- Joins the end of a robot arm's support beam to the upright leg of a field machine, so that the support can be unbolted.
- Datum: the beam's centreline.
- Beam: hollow, 70 wide and 80 high, welded square to this part all round.
- Leg: a flat face at least 70 mm wide. It takes two M8 screws, 17 mm either side of the centreline and 64 mm above it.
- The screws go in from the beam's side before the arm is mounted.
- Load: half of the arm's 112 N m peak, so 56 N m of twist about the beam. A post under the beam takes the rest.
- Rain and mud.
- Two per machine; 20 a year.

Both screws sit above the beam, where a key can reach them, so the joint needs only a flat plate with an upward tab. It is laser-cut from 8 mm S235, tumbled, welded to the beam, and painted with it against rain and mud.

The plate is 78 mm wide and 128 mm high. That leaves a 4 mm ledge for the fillet weld on each side of the beam and 8 mm below it. The tab rises 40 mm above the beam, with the 9 mm holes 24 mm up. A 13 mm cap head therefore clears the weld, and 16 mm of plate remains above the hole centres.

If the screws took the twist as a pair, each would carry 56 / 0.034 = 1.6 kN across it, far below what an M8 can bear in shear. The plate is thicker than the beam's 3 mm wall because both screws pull on one side of the beam and bend the tab.

The model, in build123d:

```python
"""Pedestal flange: x across the beam, y up from the ground, z from the beam's end to the leg.

The beam's centreline is at x = 0, y = 1008.
"""

from build123d import *

Z = Vector(0, 0, 1)
CUT = Mode.SUBTRACT
ON_BASE = (Align.CENTER, Align.CENTER, Align.MIN)
CLEAR = {3: 3.4, 4: 4.5, 5: 5.5, 6: 6.6, 8: 9, 10: 11}  # ISO 273 medium
POST = 70
PEDESTAL_Z = 1058
FLANGE_T = 8
PEDESTAL_BOLT_X = (-17, 17)
PEDESTAL_BOLT_Z = 1072


def pegs(points, way, d, length, mode=Mode.ADD):
    with Locations(*[Plane(origin=p, z_dir=way) for p in points]):
        Cylinder(d / 2, length, align=ON_BASE, mode=mode)


def holes(points, way, d, depth):
    pegs(points, way, d, depth, CUT)


def outline(points, radius=0):
    with BuildSketch() as sketch:
        Polygon(*points, align=None)
        if radius:
            fillet(sketch.vertices(), radius)
    return sketch.sketch


def rounded(x0, x1, y0, y1, radius=0):
    return outline([(x0, y0), (x1, y0), (x1, y1), (x0, y1)], radius)


def layer(sketch, z0, z1, mode=Mode.ADD, plane=Plane.XY):
    extrude(plane.offset(z0) * sketch, z1 - z0, dir=plane.z_dir, mode=mode)


with BuildPart() as part:
    layer(rounded(-POST / 2 - 4, POST / 2 + 4, PEDESTAL_Z - 98, PEDESTAL_BOLT_Z + 16, 4), 0, FLANGE_T)
    holes([(x, PEDESTAL_BOLT_Z, 0) for x in PEDESTAL_BOLT_X], Z, CLEAR[8], FLANGE_T)

result = part.part
```
